Four uprights each guide a lifting slide; one design should serve both sides of the vehicle. Datum: the slide's vertical axis, heights from the ground.

The slide's pads measure 193.2 mm along the vehicle and 65.7 mm across it. They want about 0.25 and 0.5 mm of play a side, and sweep heights 360 to 1640. Shims behind them, counted in the 193.2 mm at 1.52 mm each, can be thinner, or thicker up to 3 mm. A flat arm leaves it toward the load, with a root 68 mm wide, centred 40 mm to one side of the axis or the other. It enters from below as it rises, and must then not swing outward; a separate guide stops it the other way.

The arm's load tips the slide with 392 N m, taken by pads 560 mm apart and 60 mm long. The frame grips the uprights at height 1010, where a wheel on the rear ones bends them with up to 4.6 kN m. A cap sits on top at 1682, with four M5 screws 15 mm lower and 85 mm either side of the axis. Two M12 × 1 sensors look in from the back at 798 and 930. Outdoor use; four pieces.

A guide that encloses the slide yet lets an arm out along its whole height is a lipped channel. I laser-cut it from 4.76 mm S235 and fold it, lips first, then the web bends round a gooseneck punch.

Outside it is 203.2 × 76.2 mm, which leaves 193.7 × 66.7 mm inside: the play asked for. Folding holds the width only to about half a millimetre, which is all the play there is along the vehicle, so the pads' shims are chosen to suit each post once it is folded, welded in and painted. The 24 mm lips leave a 155.2 mm mouth. Its edge is 77.6 mm from the axis and the arm's root reaches 74, so the lip stops the arm after a few millimetres. The section is symmetrical, so one piece turned round serves both sides. Bevels of 12 × 21 mm at the lips' lower ends lead the arm in.

The tipping moment puts 392 / 0.56 = 700 N on two lips. At most 19 mm out, 350 N bends a 60 mm length of lip to 29 MPa. The wheel's 4.6 kN m on 24,500 mm³ makes 188 MPa, under this steel's 235. The post runs from 350 to 1682, past both ends of the pads' sweep. The M5 and M12 threads are cut straight in the wall.

The model, in FreeCAD:

```python
"""Post. A lipped channel, open toward -x; the bevelled ends of its lips lead the slide's rising arm in."""

import FreeCAD as App
import Part
from FreeCAD import Vector

LEFT = Vector(1, 0, 0)
RIGHT = Vector(-1, 0, 0)

PLATE_5 = 4.76
WALL = 4.76
POST_W = 203.2
POST_D = 76.2
POST_LIP = 24
POST_Z = 350
POST_TOP = 1682
CAP_SCREW_YS = (-85, 85)
CAP_SCREW_Z = POST_TOP - 15
LIMIT_ZS = (798, 930)  # sensors: at the top of the travel the lower end of the slide's steel tube leaves the lower one; at the bottom a hole in that tube comes to the upper one
LEAD_IN = (12, 21)
THROUGH_WALL = WALL + 1


def rounded_bar(depth, width, radius):
    """An upright bar over the post's height, with rounded corners."""
    bar = Part.makeBox(depth, width, POST_TOP - POST_Z, Vector(-depth / 2, -width / 2, POST_Z))
    return bar.makeFillet(radius, [e for e in bar.Edges if e.BoundBox.ZLength > 1])


def stub(diameter, length, at, along):
    return Part.makeCylinder(diameter / 2, length, at, along)


POST_CAP_HOLES = [stub(5, THROUGH_WALL, Vector(s * POST_D / 2, y, CAP_SCREW_Z), Vector(-s, 0, 0)) for s in (1, -1) for y in CAP_SCREW_YS]
LIMIT_HOLES = [stub(12, THROUGH_WALL, Vector(POST_D / 2, 0, z), RIGHT) for z in LIMIT_ZS]

# the inside radius of the bends is one thickness
post = rounded_bar(POST_D, POST_W, 2 * PLATE_5)
post = post.cut(rounded_bar(POST_D - 2 * PLATE_5, POST_W - 2 * PLATE_5, PLATE_5))

# the opening between the lips
lip = POST_W / 2 - POST_LIP
post = post.cut(Part.makeBox(PLATE_5 + 2, 2 * lip, POST_TOP - POST_Z + 2, Vector(-POST_D / 2 - 1, -lip, POST_Z - 1)))

for s in (1, -1):
    bevel = Part.Face(Part.makePolygon([
        Vector(-POST_D / 2, s * lip, POST_Z),
        Vector(-POST_D / 2, s * (lip + LEAD_IN[0]), POST_Z),
        Vector(-POST_D / 2, s * lip, POST_Z + LEAD_IN[1]),
        Vector(-POST_D / 2, s * lip, POST_Z),
    ]))
    post = post.cut(bevel.extrude(LEFT * PLATE_5))

for hole in POST_CAP_HOLES + LIMIT_HOLES:
    post = post.cut(hole)

result = post.removeSplitter()
Part.show(result)
```
